This is the fixed body of a car door lock, 100,000 a year, in rain and salt; depths are from the front face of the plug's head, which lies 1.25 mm behind the bezel's. It seats on the skin at 5.7 mm, in a 22.5 mm hole with four notches to 25.2 mm across, one narrower, and is held by a fork clip (flats 20 mm apart, grooves 1.5 mm wide from 7.45 mm). Inside turns a plug, 13.8 mm across from 7.7 to 24.4 mm, with an 18.2 mm head in front; 5 mm wide wafers spring out of it to 8.0 mm radius on two opposite sides, 8.4 to 20.1 mm deep, and must block it; a key on its way in pushes them out of the other side, to as much as 8.7 mm radius. Outside turns a sleeve, bore 19.6 mm at 19.2 mm depth, whose inner finger (24° wide, inside radius 8.15 mm) must stop 50° either way under 1 N m. A return spring's legs, 24° apart at 25 and 29 mm depth, need a fixed anchor inside the finger. A snap-on bezel covers the front; its peg, 5 mm wide and 0.8 mm high, must sit in the top of the flange, so that its weep hole stays at the bottom.

The shape is a stepped tube with features along one axis, so it is a zinc die casting drawn along that axis; only the clip grooves need slides. The bore is finished to 13.9 mm, which leaves the plug 0.05 mm of play all round.

Two channels 5.2 mm wide, and at least 8.75 mm in radius, take the wafers, also while a key goes in. A rib covers each, with a wall of 0.65 mm, the thinnest in the casting. The ribs' radial flanks are also the stops: 1 N m at 8.8 mm radius is 114 N.

A tongue 24° wide runs back to 31 mm depth between the spring's legs. Three lands carry the sleeve's mouth with 0.15 mm of play.

The 30 mm flange covers the notches in the door and gives the bezel an edge to snap behind. One lug is 22° wide against 45° for the others, so the lock enters one way up. A 3 mm slot drains the counterbore at its lowest point.

The part in FreeCAD (millimetres):

```python
"""Housing; z is 0 at the front face of the plug's head and falls with depth. With stock: the casting, whose tapered bore is then bored out."""

import FreeCAD as App
import Part
from FreeCAD import Vector
from math import cos, radians, sin, tan

DRAFT, SLEEVE_DRAFT, OPEN_DRAFT, SHUT_DRAFT = 0.6, 1, 2, 3  # on long cast faces that fit; on the sleeve; on the others; where steel shuts on steel
KEYWAY_ANGLE = -45  # the line of the two channels, from the X axis
TRAVEL = 50  # each way
PLUG_D = 13.8
PLUG_PLAY = 0.05
PLUG_HEAD_D = 16
PLUG_HEAD_Z = -7.7
BORE_D, COUNTERBORE_D = PLUG_D + 2 * PLUG_PLAY, 18.4
FLANGE_D, FLANGE_ZS, DOOR_SEAT_D, DOOR_Z, NOSE_D, NOSE_Z = 30, (-2.8, -4.3), 27, -5.7, 21.5, -1.2
NECK_D, NECK_Z, NECK_FLAT = 22, -10.4, (9.5, 10.3)  # the door's hole is round, 22.5 across, with a notch for each lug
LUG_D, LUG_ARC, LUG_AT = 24.6, 45, 34
INDEX_ARC = 22  # the lowest lug is narrower, so that the lock enters the door one way up only
DRAIN_W, DRAIN_AT = 3, KEYWAY_ANGLE + 90  # straight down in the door
FORK_ACROSS, FORK_W, FORK_Z = 20, 1.5, -8.2  # slots for the door's fork clip, which is not in the set
BARREL_D, BARREL_END, RIB_D, RIB_TOP, RIB_FOOT = 16, -24.3, 18.8, 22, 36
LAND_D, LAND_ARC, LAND_AT, LAND_Z = 19.3, 26, 12, -19.2
TOP_LAND_Z = -14.5  # a third land, under the sleeve's mouth
CHANNEL_W, CHANNEL_D = 5.2, 17.5
FINGER_ARC, FINGER_AT, TONGUE_END = 24, KEYWAY_ANGLE + 90, -31
RIB_STOP = 90 - TRAVEL - FINGER_ARC / 2
BEZEL_D = 34
PEG_W, PEG_H = DRAIN_W + 2, 0.8  # the bezel's peg: too wide for the drain, it fits only its notch in the flange and keeps the bezel's weep hole at the bottom
FIT = 0.15


def polar(r, angle):
    return r * cos(radians(angle)), r * sin(radians(angle))


def slope(length, angle=DRAFT):
    return abs(length) * tan(radians(angle))


def polygon(points):
    return Part.Wire([Part.makeLine(a, b) for a, b in zip(points, points[1:] + points[:1])])


def rectangle(z, angle, start, end, width):
    """A level rectangle that runs from start to end along a line through the Z axis."""
    turn = App.Rotation(Vector(0, 0, 1), angle)
    corners = [(start, -width / 2), (end, -width / 2), (end, width / 2), (start, width / 2)]
    return polygon([turn.multVec(Vector(x, y, z)) for x, y in corners])


def outline(z, corners):
    """A level wire through (diameter, angle) corners, with an arc about the Z axis wherever the diameter stays the same."""
    edges = []
    for (d1, a1), (d2, a2) in zip(corners, corners[1:]):
        start, end = Vector(*polar(d1 / 2, a1), z), Vector(*polar(d2 / 2, a2), z)
        if d1 == d2:
            edges.append(Part.Arc(start, Vector(*polar(d1 / 2, (a1 + a2) / 2), z), end).toShape())
        else:
            edges.append(Part.LineSegment(start, end).toShape())
    return Part.Wire(edges)


def turned(points, seam=DRAIN_AT):
    """Revolve a profile of (radius, z) points about the Z axis. The seam belongs where a later cut removes it, so that no face is left split."""
    profile = Part.Face(polygon([Vector(r, 0, z) for r, z in points]))
    return profile.revolve(Vector(0, 0, 0), Vector(0, 0, 1), 360).rotated(Vector(0, 0, 0), Vector(0, 0, 1), seam)


def drafted(wire, height, taper):
    """Extrude a level, cornered outline up or down with sharp corners; a negative taper widens it."""
    end = wire.makeOffset2D(-slope(height, taper), join=2).Wires[0].translated(Vector(0, 0, height))
    return Part.makeLoft([wire, end], True, True)


def sector(z, inner_d, outer_d, arc, at):
    start, end = at - arc / 2, at + arc / 2
    return outline(z, [(inner_d, start), (outer_d, start), (outer_d, end), (inner_d, end), (inner_d, start)])


def channels():
    """The two channels that the wafers stand out into; they fall toward the counterbore and its drain."""
    height = PLUG_HEAD_Z - BARREL_END
    reach = (CHANNEL_D + 1) / 2
    bar = drafted(rectangle(BARREL_END, KEYWAY_ANGLE, -reach, reach, CHANNEL_W), height, -DRAFT)
    r = CHANNEL_D / 2
    return turned([(0, BARREL_END), (r, BARREL_END), (r + slope(height), PLUG_HEAD_Z), (0, PLUG_HEAD_Z)]).common(bar)


def fork_slot(side, reach=4):
    wires = []
    for depth in (0, reach):
        growth = 2 * slope(depth, OPEN_DRAFT)
        x = side * (FORK_ACROSS / 2 + depth)
        y, z = (LUG_D + growth) / 2, (FORK_W + growth) / 2
        wires.append(polygon([
            Vector(x, -y, FORK_Z - z), Vector(x, y, FORK_Z - z), Vector(x, y, FORK_Z + z), Vector(x, -y, FORK_Z + z),
        ]))
    return Part.makeLoft(wires, True, True)


def radial_bar(angle, inner_d, width, zs, taper):
    """From inner_d out past the bezel, between two heights."""
    length = (BEZEL_D - inner_d) / 2 + 1
    return drafted(rectangle(zs[0], angle, inner_d / 2, inner_d / 2 + length, width), zs[1] - zs[0], taper)


def drain():
    # Empties the counterbore and the bezel's hollow at their lowest point
    return radial_bar(DRAIN_AT, PLUG_HEAD_D, DRAIN_W, (PLUG_HEAD_Z, 0), -SHUT_DRAFT)


stock = 0

front, back = FLANGE_ZS
housing = turned([
    (0, DOOR_Z), (DOOR_SEAT_D / 2, DOOR_Z), (DOOR_SEAT_D / 2 + 0.2, back), (FLANGE_D / 2, back), (FLANGE_D / 2, front - 0.6),
    (FLANGE_D / 2 - 0.5, front), (NOSE_D / 2 + 0.2, front), (NOSE_D / 2, NOSE_Z), (0, NOSE_Z),
])

# four lugs key the neck to the door's hole
lugs = (
    (-LUG_AT, LUG_ARC),
    (LUG_AT - (LUG_ARC - INDEX_ARC) / 2, INDEX_ARC),
    (180 - LUG_AT, LUG_ARC),
    (180 + LUG_AT, LUG_ARC),
)
neck = [(NECK_D, LUG_AT + LUG_ARC / 2 - 180)]
for at, arc in lugs:
    start, end = at - arc / 2, at + arc / 2
    neck += [(NECK_D, start), (LUG_D, start), (LUG_D, end), (NECK_D, end)]
housing = housing.fuse(drafted(outline(NECK_Z, neck), DOOR_Z - NECK_Z, -OPEN_DRAFT))
neck_end = min(housing.Faces, key=lambda face: face.CenterOfMass.z)
housing = housing.makeFillet(0.3, neck_end.Edges)

# a leaning flat between two lugs
reach = polar(NECK_D / 2, LUG_AT + LUG_ARC / 2)[0] - 0.2
flat = polygon([
    Vector(-reach, y, z)
    for y, z in [(-NECK_FLAT[0], NECK_Z), (-NECK_FLAT[1], DOOR_Z), (-LUG_D / 2, DOOR_Z), (-LUG_D / 2, NECK_Z)]
])
housing = housing.cut(Part.Face(flat).extrude(Vector(2 * reach, 0, 0)))

# a rib covers each channel; its square flank is a stop
barrel = outline(BARREL_END, [(d, KEYWAY_ANGLE + angle) for d, angle in (
    (RIB_D, -RIB_TOP),
    (RIB_D, RIB_STOP),
    (BARREL_D, RIB_STOP),
    (BARREL_D, 180 - RIB_STOP),
    (RIB_D, 180 - RIB_STOP),
    (RIB_D, 180 + RIB_TOP),
    (BARREL_D, 180 + RIB_FOOT),
    (BARREL_D, 360 - RIB_FOOT),
    (RIB_D, -RIB_TOP),
)])
housing = housing.fuse(drafted(barrel, NECK_Z - BARREL_END, -DRAFT))

# lands that carry the sleeve's mouth
for at in (LAND_AT, 180 - LAND_AT):
    land = sector(LAND_Z, BARREL_D, LAND_D, LAND_ARC, KEYWAY_ANGLE + at)
    housing = housing.fuse(drafted(land, NECK_Z - LAND_Z, -SLEEVE_DRAFT))
top_land = sector(TOP_LAND_Z, BARREL_D, LAND_D + 2 * slope(TOP_LAND_Z - LAND_Z, SLEEVE_DRAFT), LAND_ARC / 2, FINGER_AT + 180)
housing = housing.fuse(drafted(top_land, NECK_Z - TOP_LAND_Z, -SLEEVE_DRAFT))

# tongue between the return spring's legs
tongue = sector(BARREL_END, BORE_D + 0.1, BARREL_D - 0.1, FINGER_ARC, FINGER_AT)
housing = housing.fuse(drafted(tongue, TONGUE_END - BARREL_END, DRAFT))

# bore and counterbore
r = BORE_D / 2
bore = turned([
    (0, BARREL_END), (r - 1.8 * stock, BARREL_END), (r - stock, PLUG_HEAD_Z - 0.3 - stock), (r + 0.3, PLUG_HEAD_Z),
    (0, PLUG_HEAD_Z),
], KEYWAY_ANGLE)
counterbore = turned([
    (0, PLUG_HEAD_Z), (COUNTERBORE_D / 2, PLUG_HEAD_Z), (COUNTERBORE_D / 2 + slope(PLUG_HEAD_Z, OPEN_DRAFT), 0), (0, 0),
])
peg_notch = radial_bar(DRAIN_AT + 180, FLANGE_D - 2 * (PEG_H + FIT), PEG_W + FIT, (back, 0), -OPEN_DRAFT)
for tool in (bore, counterbore, channels(), fork_slot(1), fork_slot(-1), drain(), peg_notch):
    housing = housing.cut(tool)

result = housing.removeSplitter()
Part.show(result)
```
